One shaft drives both belts of a wafer conveyor, so that they stay in step.

Positions are from the shaft's middle, positive to the front.
- Two ball bearings, 10 mm bore and 5 mm wide, have their inner sides at ±23.5 mm. They are pressed on. The front one bears on a loose ring, 2 mm thick, 12.5 mm outside.
- Between them, centred at +16.5 mm, sits a toothed pulley, 8.5 mm wide with 11 mm bore and an M3 set screw. It goes on from the front end.
- Outside, two belt pulleys of 8 mm bore start at ±35.5 mm and are 22.5 mm long, each with an M4 set screw at ±53.75 mm.
- Each flat belt pulls with 40 N at ±42.5 mm. Peak torque is 1.1 N m.
- Pulleys must come off again after years of service.
- Quantity: 120 a year.

Strength is no issue: the whole peak torque on the thinnest neck, 7.6 mm at a belt pulley, gives 13 MPa of shear. Fits and the order of assembly shape the shaft.

It is 116.6 mm long and steps down from a 12 mm middle to both ends. To the front come 10.98 mm for the toothed pulley, 10.004 mm for the bearing and 7.98 mm for the belt pulley. Each piece passes freely over the seats before its own.

The rear bearing stops at a shoulder at -23.5 mm. The front one stops on the loose ring, which bears on the step at +21.5 mm. The toothed pulley has 0.75 mm of room there, so its width does not affect the bearing distance.

Each set screw lands on a milled flat, so its mark does not lock the pulley on. The shaft is turned from stainless 303, and the seats are ground up to small reliefs at their shoulders.

The model, in build123d:

```python
"""Drive shaft. Along z from its middle; +z is the front."""

import math
from build123d import *

CUT = Mode.SUBTRACT
SIDES = (-1, 1)
BEARING_6800 = (10, 12.9, 19, 5)  # bore, inner ring, outside, width
PRESS = 0.004
SLIP = 0.02
GRINDING_RELIEF = (1, 0.2)  # width and depth


def across(length, middle=0):
    return middle - length / 2, middle + length / 2


PULLEY_W = 14
BELT_Y = 42.5
HUB_L = 8.5
BEARING_Y = 23.5
TOOTHED_Y = -16.5
TOOTHED_W = 8.5
SHAFT_PULLEY_BORE = 11  # passes freely over the bearing's seat
SPACER_T = 2
SHAFT_D, JOURNAL_D, SHAFT_END_D, SHAFT_EDGE = 12, BEARING_6800[0] + PRESS, 8, 0.4
SHAFT_STEP, SHAFT_END, HUB_SCREW_Y = BELT_Y - PULLEY_W / 2, BELT_Y + PULLEY_W / 2 + HUB_L + 0.3, BELT_Y + PULLEY_W / 2 + HUB_L / 2
TOOTHED_SEAT = (SHAFT_PULLEY_BORE - SLIP, BEARING_Y - SPACER_T, -TOOTHED_Y - TOOTHED_W / 2, 0.1)  # diameter, end, shoulder, chamfer
SHAFT_SEATS = [[(SHAFT_END_D - SLIP, -SHAFT_END, -SHAFT_STEP, SHAFT_EDGE), (JOURNAL_D, -SHAFT_STEP, -BEARING_Y, SHAFT_EDGE)],
               [(SHAFT_END_D - SLIP, SHAFT_END, SHAFT_STEP, SHAFT_EDGE), (JOURNAL_D, SHAFT_STEP, TOOTHED_SEAT[1], SHAFT_EDGE), TOOTHED_SEAT]]
FLAT, FLAT_L = 0.5, 6  # for the set screws
HUB_FLAT, TOOTHED_FLAT = SHAFT_END_D / 2 - FLAT, 4.8  # from the axis; the toothed pulley's screw stays under the teeth
SHAFT_FLATS = [(-HUB_SCREW_Y, HUB_FLAT), (-TOOTHED_Y, TOOTHED_FLAT), (HUB_SCREW_Y, HUB_FLAT)]


def block(x, y, z, mode=Mode.ADD):
    """A pad or pocket between two limits on each axis."""
    with Locations((min(x), min(y), min(z))):
        Box(abs(x[1] - x[0]), abs(y[1] - y[0]), abs(z[1] - z[0]), align=Align.MIN, mode=mode)


def outline(*corners):
    """A closed outline in a sketch, whichever way round it is given, with the radii and chamfers of its corners."""
    points = [corner[:2] for corner in corners]
    area = sum(a[0] * b[1] - b[0] * a[1] for a, b in zip(points, points[1:] + points[:1]))
    Polygon(*(points if area > 0 else points[::-1]), align=None)
    for x, y, size in (corner for corner in corners if any(corner[2:])):
        (fillet if size > 0 else chamfer)(vertices().sort_by_distance((x, y, 0))[0], abs(size))


def ground_seat(d, end, shoulder, edge):
    """Half section (radius, z) of a seat from its chamfered end to the relief at its shoulder."""
    width, depth = GRINDING_RELIEF
    relief = shoulder + math.copysign(width, end - shoulder)
    return [(d / 2, end, -edge), (d / 2, relief), (d / 2 - depth, relief), (d / 2 - depth, shoulder)]


rear, front = ([(0, s * SHAFT_END), *[corner for seat in seats for corner in ground_seat(*seat)], (SHAFT_D / 2, seats[-1][2])]
               for s, seats in zip(SIDES, SHAFT_SEATS))
with BuildPart() as part:
    with BuildSketch(Plane.XZ):
        outline(*rear, *reversed(front))
    revolve(axis=Axis.Z)
    for z, flat in SHAFT_FLATS:
        block(across(SHAFT_D), (-SHAFT_D, -flat), across(FLAT_L, z), CUT)

result = part.part
```
